**Job:** the fixed pin on which the rear axle of a ladle truck rocks by 2 degrees each way. 20 a year.

**Datum:** the rear face of the rear support plate; sizes run forward.

- Support plates at 0 to 20 and 350 to 370, bored 60.2 mm in line.
- Two bronze bushes, bore 60 mm, centred at 37.5 and 332.5. Pressing them in closes the bore by 0.06. Each has a grease groove 4 mm wide at its middle.
- A keeper plate 8 mm thick lies on the rear face, its lower edge 23.2 mm above the axis. It must stop the pin from turning and sliding.
- Grease nipples M10 × 1, reachable from the ends.
- Load: 18.3 kN on the rear bush, 1.3 kN the other way on the front one.
- The pin goes in from behind. Sand and dust.

Bending is small: about 460 N m beside the rear plate, or 22 MPa in a 60 mm pin. Wear decides, as the bushes only ever swing over the same few degrees. So it is turned from 42CrMo4, induction-hardened and ground.

The diameter is 59.85 mm, which leaves 0.09 mm of play once the bushes are pressed in. The pin runs from -18 to 372, through both plates, and 2 mm chamfers lead it in.

A slot 8.5 mm wide, its floor 23 mm above the axis, takes the keeper and holds the pin both ways. It lies behind the rear plate, outside the loaded length.

Each bush has its own 9 mm grease way from the nearer end, with a 4 mm outlet at 37.5 or 332.5. That feeds the groove directly, and a blocked way does not starve the other bush.

The part in build123d (millimetres):

```python
"""Rocker pin. Z runs forward from the rear plate's rear face and Y points up, so UP means forward here, and RIGHT means down."""

from build123d import *

SIDES = RIGHT, LEFT = -1, 1
UP = (0, 0, 1)
DOWN = (0, 0, -1)
CUT = Mode.SUBTRACT
LEAD_IN = 1
PLATE_T = 20
HANGER_X = 190
CROSS_X = 520
BUSH_BORE = 60
BUSH_L = 25
BUSH_FLANGE = 4.5
KEEPER_T = 8
KEEPER_DEPTH = 7
KEEPER_PLAY = 0.5
PIN_PLAY = 0.15  # of which pressing a bush in takes 0.06
PIN_END, ROCKER_PIN_L = 10, CROSS_X - HANGER_X + 2 * PLATE_T + 2
PIN_START, NIPPLE_THREAD, GREASE_WAY, GREASE_OUTLET = -KEEPER_T - PIN_END, 12, 9, 4


def outline(*points, mode=Mode.ADD):
    Polygon(*points, align=None, mode=mode)


def on(point, way, x=None):
    """A place whose Z points that way."""
    return Plane(point, x_dir=x, z_dir=way).location


def block(x0, x1, y0, y1, z0, z1, mode=Mode.ADD):
    with Locations(((x0 + x1) / 2, (y0 + y1) / 2, (z0 + z1) / 2)):
        Box(x1 - x0, y1 - y0, z1 - z0, mode=mode)


def peg(d, start, way, length, mode=Mode.ADD):
    with Locations(on(start, way)):
        Cylinder(d / 2, length, align=(Align.CENTER, Align.CENTER, Align.MIN), mode=mode)


def bore(d, start, way, depth):
    peg(d, start, way, depth, CUT)


def turned(*points, mode=Mode.ADD):
    """Revolves (radius, z) points about Z."""
    with BuildSketch(Plane.XZ) as section:
        outline(*points)
    revolve(section.sketch, Axis.Z, mode=mode)


def ring(bore_d, d, z0, z1, edge=0):
    """A turned ring or disc, its outer edges broken by edge."""
    r = d / 2
    rim = [(r - edge, z0), (r, z0 + edge), (r, z1 - edge), (r - edge, z1)] if edge else [(r, z0), (r, z1)]
    turned((bore_d / 2, z0), *rim, (bore_d / 2, z1))


def across(side):
    return (0, side, 0)


SLEEVE_HALF = (CROSS_X - HANGER_X) / 2 - BUSH_FLANGE - 0.5
ROCKER_GREASE = [(end, way, ROCKER_PIN_L / 2 - 1 + s * (SLEEVE_HALF - BUSH_L / 2)) for s, end, way in zip(SIDES, (PIN_START, ROCKER_PIN_L), (UP, DOWN))]  # the nipple's end, the way in, the outlet
d = BUSH_BORE
length = ROCKER_PIN_L
grease = ROCKER_GREASE

with BuildPart() as pin:
    ring(0, d - PIN_PLAY, PIN_START, length, 2 * LEAD_IN)
    block(-d, d, d / 2 - KEEPER_DEPTH, d, -KEEPER_T - KEEPER_PLAY, 0, CUT)
    for end, way, outlet in grease:  # for nipples M10 x 1
        depth = abs(outlet - end) + GREASE_OUTLET
        bore(10, (0, 0, end), way, NIPPLE_THREAD)
        bore(GREASE_WAY, (0, 0, end), way, depth)
        with Locations(on((0, 0, end), way) * Pos(0, 0, depth)):
            Cone(GREASE_WAY / 2, 0, 0.3 * GREASE_WAY, align=(Align.CENTER, Align.CENTER, Align.MIN), mode=CUT)
        bore(GREASE_OUTLET, (0, 0, outlet), across(RIGHT), d)

result = pin.part
```
